A short circuit of about 500 A must pull in a small armature and trip the breaker. Please design the piece that leads the magnet's flux round the outside of its coil. Sizes are from the magnet's axis and, along it, from the fixed core's shoulder.

- The coil has three turns, 14 mm outside and 13.5 long, and sits behind the shoulder.
- The core is 6.2 mm across. Its 4 mm spigot points forward, and its shoulder needs a face to bear on that takes up its flux.
- A plastic tube of 8 mm, with the armature in it, runs back from the core and out behind the coil.
- The case leaves 8.5 above the axis and 7.5 to each side. Its rear wall is 17.1 behind the shoulder, and a moving bar passes 4 in front of the shoulder. The pawl that carries the bar comes nearer, to 2.2.
- Live copper strips lie 7 below the axis.

One goes into every pole, 36,000 a year.

The flux has to leave the core, pass over the coil and come back to the armature, so I bend a U from low-carbon steel. It magnetises easily and suits a progressive die. Zinc keeps it from rusting.

The legs stand 14 mm apart inside, which leaves 0.25 mm at each end of the coil. The front leg has only a 4.1 mm hole, so that the core's 6.2 mm shoulder bears on steel and passes its flux there. The rear leg's hole is 8.1 mm and lets the tube through.

Height decides the thickness. The coil reaches 7 mm above the axis and the case begins at 8.5. With 0.2 mm of air over the coil, 1.2 mm sheet ends at 8.4.

The legs stop 5.5 mm below the axis. That closes the steel round the large hole with 1.45 mm and still leaves 1.5 mm to the live strips. The U is 14.6 mm wide, nearly all that the case allows.

The part in CadQuery (millimetres):

```python
"""Trip yoke. A U over the coil; the former passes through one leg, the core's spigot through the other.
The magnet's axis is y = z = 0 and +x points forward; the core's shoulder lies at x = -7.2."""

import cadquery as cq

TRIP_X = (-21.2, -7.2)
TRIP_YOKE_T, TRIP_YOKE_W, TRIP_YOKE_Y = 1.2, 14.6, (-5.5, 7.2)
TUBE_D = 8
TRIP_CORE_SPIGOT = 4
CAGE_R = 0.6


def block(xs, ys, r):
    """A block as wide as the yoke, its two upper corners rounded."""
    return (
        cq.Workplane("XY", origin=(xs[0], ys[0], 0))
        .box(xs[1] - xs[0], ys[1] - ys[0], TRIP_YOKE_W, centered=(False, False, True))
        .edges("|Z and >Y")
        .fillet(r)
    )


rear, front, (low, high) = TRIP_X[0] - TRIP_YOKE_T / 2, TRIP_X[1] + TRIP_YOKE_T / 2, TRIP_YOKE_Y
outside = (TRIP_X[0] - TRIP_YOKE_T, TRIP_X[1] + TRIP_YOKE_T)
yoke = block(outside, (low, high + TRIP_YOKE_T), CAGE_R + TRIP_YOKE_T).cut(block(TRIP_X, TRIP_YOKE_Y, CAGE_R))
for x, d in ((rear, TUBE_D), (front, TRIP_CORE_SPIGOT)):
    yoke = yoke.cut(cq.Workplane("YZ", origin=(x, 0, 0)).circle((d + 0.1) / 2).extrude(TRIP_YOKE_T, both=True))

result = yoke
```
